A robot's plastic hood closes down on its plastic shell. At the nose, this part gives the hood a point where a screw through the shell can hold it. It's wanted 300 times a year.

Datum: the crease where both outer skins meet; x outward, z up.
- Hood skin: 3 mm thick, rising inward at 47.4 degrees from upright. The part is fixed to its inner face.
- Shell skin: running down and inward at 12.5 degrees from upright.
- Screw: M5, square to the shell skin, entering it at z = -21. It clamps a 10 mm sleeve whose inner end lies 20.8 mm inside the shell's outer face.
- Seal flanges reach 18 mm inward from the crease, between z = -7.5 and 7.9. The part must pass inside them.
- Load: up to 40 N, lifting the hood.
- Damp air, -20 to 60 °C.

Two flat faces at a fixed angle are all that's asked: one against the hood, one square to the screw. A strip with a single bend gives both, so I laser-cut it from 2 mm 5052 and bend it by 60 degrees, the sum of the two leans.

The upper leg is bonded to the hood's skin with a 0.1 mm glue line. Its flat is some 22 x 28 mm, so 40 N means less than 0.1 MPa in the glue on average. But the shell holds the screw some 25 mm outside the middle of that flat, and these 1000 N mm add 0.44 MPa at the edge by the bend. That makes about 0.5 MPa of peel, where a structural acrylic holds several MPa. No screw goes through the hood. The lower leg hangs parallel to the shell, 20.8 mm inside its outer face. There it passes the flanges and meets the sleeve squarely. A 6.4 mm hole takes an M5 clinch nut, so that the screw clamps metal on metal.

The load comes in at the shell's skin, at the far end of the sleeve. At the bend it has a lever of about 14 mm: 560 N mm on a section of 28 x 2 is 30 MPa. At the nut's hole the lever is about 20 mm: 800 N mm on the 21.6 x 2 that is left there is 56 MPa, about a third of the 160 MPa at which 5052-H32 yields.

The model, in build123d:

```python
"""Nose hood bracket. Bonded to the inside of the hood's skin (SHOULDER below), it reaches down to a screw in the shell"""

import math
from build123d import *

def tan(degrees):
    return math.tan(math.radians(degrees))


def cos(degrees):
    return math.cos(math.radians(degrees))


def sin(degrees):
    return math.sin(math.radians(degrees))


WALL = 3
BOND = 0.1
CREASE_Z = 380
SHOULDER_TOP = 470
NOSE_Y = -424
TAIL_Y = 412
NOSE_LEAN = 12.5
TAIL_LEAN = 11
HOOD_SCREW_Z = 359
MOUNT_FLANGE = 1.2
HOOD_SLEEVE_L, HOOD_BRACKET_T = 22, 2  # the hood's brackets pass inside the flanges
HOOD_REACH = HOOD_SLEEVE_L - MOUNT_FLANGE
SHOULDER = [(50, -326), (114, -298), (146, -247), (170, -86), (168, 62), (184, 92), (184, 262), (112, 328)]
DOWN = (Align.CENTER, Align.CENTER, Align.MAX)
CLINCH = {4: (5.4, 7.9, 2), 5: (6.4, 8.7, 2), 6: (8.7, 11, 4)}  # self-clinching nuts: hole, body, height


def profile(points, radius=0):
    """A face through the corners (x, y) or (x, y, radius)."""
    turns = []
    for a, b, c in zip([points[-1], *points], points, [*points[1:], points[0]]):
        r, at = b[2] if len(b) > 2 else radius, Vector(*b[:2])
        back, on = (Vector(*a[:2]) - at).normalized(), (Vector(*c[:2]) - at).normalized()
        half = back.get_angle(on) / 2
        if r and half < 89.9:
            turns.append((at + back * (r / tan(half)), at + (back + on).normalized() * (r / sin(half) - r), at + on * (r / tan(half))))
        else:
            turns.append((at,))
    edges = []
    for turn, following in zip(turns, [*turns[1:], turns[0]]):
        if len(turn) == 3:
            edges.append(Edge.make_three_point_arc(*turn))
        if (following[0] - turn[-1]).length > 1e-6:
            edges.append(Edge.make_line(turn[-1], following[0]))
    face = Face(Wire(edges))
    return face if face.normal_at().Z > 0 else -face


def along(face, y0, y1, mode=Mode.ADD):
    """Extrudes a front view (x, z) along y."""
    extrude(Plane.XZ.offset(-y0) * face, y1 - y0, dir=(0, 1, 0), mode=mode)


def drilled(places, d, depth):
    with Locations(*places):
        Cylinder(d / 2, depth, align=DOWN, mode=Mode.SUBTRACT)


def strip(path, t, radius=0):
    """The section of a bent sheet: one face follows the path, and the metal lies to its left."""
    inside = radius or t
    ways = [(Vector(*b) - Vector(*a)).normalized() for a, b in zip(path, path[1:])]
    near, far = [], []
    for point, before, after in zip(path, [ways[0], *ways], [*ways, ways[-1]]):
        middle, left = (before + after).normalized(), before.cross(after).Z > 0
        shift = Vector(-middle.Y, middle.X) * (t / middle.dot(before))
        near.append((*point, inside + t * left if before != after else 0))
        far.append((point[0] + shift.X, point[1] + shift.Y, inside + t * (not left) if before != after else 0))
    return profile([*near, *reversed(far)])


end = -1

low = NOSE_LEAN if end < 0 else TAIL_LEAN
high = math.degrees(math.atan((SHOULDER[0][1] - NOSE_Y if end < 0 else TAIL_Y - SHOULDER[-1][1]) / (SHOULDER_TOP - CREASE_Z)))
a, b = HOOD_REACH / cos(low), (WALL + BOND) / cos(high)
knee = (a - b) / (tan(low) + tan(high))
with BuildPart() as bracket:
    along(strip([(-a - 32 * tan(low), -32), (knee * tan(low) - a, knee), (-b - 32 * tan(high), 32)], HOOD_BRACKET_T, 8), -14, 14)
    drilled([Pos((HOOD_SCREW_Z - CREASE_Z) * tan(low), 0, HOOD_SCREW_Z - CREASE_Z) * Rot(0, 90 + low, 0)], CLINCH[5][0], HOOD_REACH + HOOD_BRACKET_T + 1)

result = bracket.part
```
